The upper arm of a bomb disposal robot extends by 290 mm, and this is its fixed inner member; 60 a year. From its shoulder end, the first 46 mm sit in a socket made to suit. M5 screws pull on nut plates inside it there, 20 and 32 mm along and ±6.5 mm across, above and below. At 445 mm it ends on an acetal slider, held by M3 screws 13 mm from that end, 1 and 9 mm below the axis on both sides. An eight-sided sleeve, 56 mm inside across its main flats and 63 mm across the diagonal ones, travels over it on an acetal bush. Inside, a ball nut flange of 40 × 24 mm and a wiring loop need room. It carries up to 480 Nm in bending at the socket and 27 Nm in twist, from −20 to +50 °C.

A round tube would need a key to resist the 27 Nm of twist. I give this one the sleeve's eight-sided form, so that its flats do that along the whole stroke. Extrusion in 6063-T6 makes the section directly, and sawing and jig drilling finish it.

It measures 52 mm across the main flats and 59 mm across the diagonals. That leaves 2 mm all round for the guide bush. A 3 mm wall keeps 46 mm clear inside for the nut flange and the wires.

The weakest section lies through a row of screw holes in the socket. Its modulus is about 5,700 mm³, so the peak of 480 Nm gives 85 MPa, about half of what the alloy bears before it yields.

The wall is too thin for loaded threads. The root screws therefore pass through 5.5 mm holes into the nut plates. The slider's M3 screws are countersunk, because the sleeve passes over them.

The model, in CadQuery:

```python
"""Inner tube, drawn along Z with Y up. z = 0 is the shoulder's axis; the tube's shoulder end lies at z = 36."""

import math
import cadquery as cq

CLEARANCE = {2: 2.4, 3: 3.4, 4: 4.5, 5: 5.5, 6: 6.6, 8: 9, 16: 17}
SUNK_HEAD = 2.24  # ISO 10642, times the thread's diameter

INNER_TUBE = 52
TUBE_WALL = 3
TUBE_DIAGONAL = 7
INNER_TUBE_X = (36, 481)
ROOT_TUBE_X = 62
SLIDER_SCREW_X = 468
NUT_PLATE_PITCH = 12
ROOT_ROWS = (-6.5, 6.5)
SLIDER_SCREWS = [(-9, SLIDER_SCREW_X), (-1, SLIDER_SCREW_X)]


def octagon(flats, z0, z1):
    """A bar with the section of the arm's tubes."""
    half = flats / 2
    side = (flats + TUBE_DIAGONAL) / math.sqrt(2) - half
    upper = [(half, side), (side, half), (-side, half), (-half, side)]
    lower = [(x, -y) for x, y in upper[::-1]]
    return (
        cq.Workplane("XY", origin=(0, 0, z0))
        .polyline(upper + lower)
        .close()
        .extrude(z1 - z0)
        .edges("|Z")
        .fillet(6)
    )


def make_inner_tube():
    tube = octagon(INNER_TUBE, *INNER_TUBE_X).cut(octagon(INNER_TUBE - 2 * TUBE_WALL, *INNER_TUBE_X))

    # Holes through the tube's upper and lower wall.
    root_holes = (
        cq.Workplane("XZ", origin=(0, 0, ROOT_TUBE_X))
        .rarray(ROOT_ROWS[1] - ROOT_ROWS[0], NUT_PLATE_PITCH, 2, 2)
        .circle(CLEARANCE[5] / 2)
        .extrude(INNER_TUBE / 2, both=True)
    )
    tube = tube.cut(root_holes)

    # Countersunk slider screws in both side walls.
    for plane, side, points in (
        ("YZ", 1, SLIDER_SCREWS),
        ("ZY", -1, [(z, y) for y, z in SLIDER_SCREWS]),
    ):
        tube = (
            tube.copyWorkplane(cq.Workplane(plane, origin=(side * INNER_TUBE / 2, 0, 0)))
            .pushPoints(points)
            .cskHole(CLEARANCE[3], SUNK_HEAD * 3, 90, depth=TUBE_WALL)
        )
    return tube


result = make_inner_tube()
```
